A flexible wall between compressed air and liquid in a diaphragm pump; two per pump, 8,000 a year.
- Rim: clamped between flanges of 163 mm diameter whose faces are 2 mm apart, from radius 54 mm outward. Both faces have a groove at radius 59.5 mm, 4.8 mm wide and 1.2 mm deep. Eight M8 bolts pass through on radius 70.5 mm. Between the bolts both faces have hollows 4 mm deep, from radius 66.5 to 77.5 mm, into which the squeezed sheet can spread.
- Centre: clamped round a 16 mm spigot between plates of radius 31 mm, which are 2 mm apart out to radius 13 mm and 2.5 mm beyond. The plate on the liquid side has a recess 1.2 mm deep round the spigot, out to radius 11.4 mm.
- Motion: the centre moves 11 mm each way from the rim's plane, about 120 times a minute.
- Air at up to 8.3 bar on one side; oil, coolant or dirty water on the other, up to 60 °C.
- It must seal at rim and centre without separate gaskets.

Between plate and flange 23 mm is free. At full travel the straight distance is √(23² + 11²) = 25.5 mm. I mould a raised ring into that zone, giving a profile of about 27 mm, so the diaphragm unrolls instead of stretching. The ring bulges toward the liquid, the way the air pushes it.

The material is an oil-proof thermoplastic elastomer of 87 Shore A, injection moulded 2.5 mm thick. It has no fabric, which avoids laying in an insert by hand. Flex life has to be tested.

In the 2 mm gaps the sheet is squeezed by a fifth. Beads 1.5 mm high on both faces of the rim, and on the liquid face at the centre, are squeezed as much in their grooves. They seal, and they anchor the sheet against being pulled inward. The rim beads are 2.8 mm wide in 4.8 mm grooves, which leaves the rubber room to spread.

The part in OpenSCAD (millimetres):

```openscad
// Diaphragm.

$fn = 120;
ARC_STEP = 10; // degrees per facet of the profile's rounded corners
eps = 0.1;

M8_CLEAR = 9;
FLANGE_R = 81.5;
BOLT_R = 70.5;
BOLTS = 8;
CLAMP_R = 54;
PLATE_R = 31;
DIAPHRAGM_T = 2.5;
CONVOLUTION = 9;
BEAD_R = 59.5;
BEAD_W = 2.8;
BEAD_H = 1.5;
SPIGOT_D = 16;

function xy(c) = [c[0], c[1]];
function unit(v) = v / norm(v);

// Points of an arc of radius r that rounds corner p between its neighbours a and b
function rounded(a, p, b, r) =
    let (
        u = unit(a - p),
        v = unit(b - p),
        h = acos(u * v) / 2,
        centre = p + unit(u + v) * r / sin(h),
        from = p + u * r / tan(h) - centre,
        start = atan2(from[1], from[0]),
        sweep = (180 - 2 * h) * sign(cross(-u, v)),
        steps = ceil(abs(sweep) / ARC_STEP)
    )
    [for (i = [0 : steps]) centre + r * [cos(start + sweep * i / steps), sin(start + sweep * i / steps)]];

// A polygon; a third number rounds that corner.
module outline(corners) {
    n = len(corners);
    polygon([
        for (i = [0 : n - 1])
            let (c = corners[i])
            each is_undef(c[2])
                ? [xy(c)]
                : rounded(xy(corners[(i + n - 1) % n]), xy(c), xy(corners[(i + 1) % n]), c[2])
    ]);
}

// Revolves (radius, height) corners about z.
module turned(corners) {
    rotate_extrude() outline(corners);
}

// Oil-proof thermoplastic elastomer of 87 Shore A, which needs no fabric. Its convolution unrolls over the stroke;
// beads at the rim and the hub are squeezed in grooves, where they seal and anchor it
t = DIAPHRAGM_T / 2;
crest = (PLATE_R + CLAMP_R - 3) / 2;
run = CONVOLUTION;
hub = SPIGOT_D / 2;
half = BEAD_W / 2;

bead = [
    [BEAD_R - half, t],
    [BEAD_R - half + 0.5, t + BEAD_H, 0.6],
    [BEAD_R + half - 0.5, t + BEAD_H, 0.6],
    [BEAD_R + half, t],
];

difference() {
    turned([
        [hub, t + BEAD_H],
        [hub + BEAD_W - 0.7, t + BEAD_H, 0.6],
        [hub + BEAD_W - 0.2, t],
        [crest - run, t, 2],
        [crest, t + run, 7.5],
        [crest + run, t, 2],
        each bead,
        [FLANGE_R - 0.4, t],
        [FLANGE_R - 0.4, -t],
        for (i = [len(bead) - 1 : -1 : 0]) [bead[i][0], -bead[i][1], bead[i][2]],
        [crest + run - 1, -t, 4.5],
        [crest, run - 1 - t, 5],
        [crest - run + 1, -t, 4.5],
        [hub, -t],
    ]);

    for (i = [0 : BOLTS - 1])
        rotate([0, 0, (i + 0.5) * 360 / BOLTS])
            translate([BOLT_R, 0, 0])
                cylinder(d = M8_CLEAR, h = DIAPHRAGM_T + 2 * eps, center = true, $fn = 96);
}
```
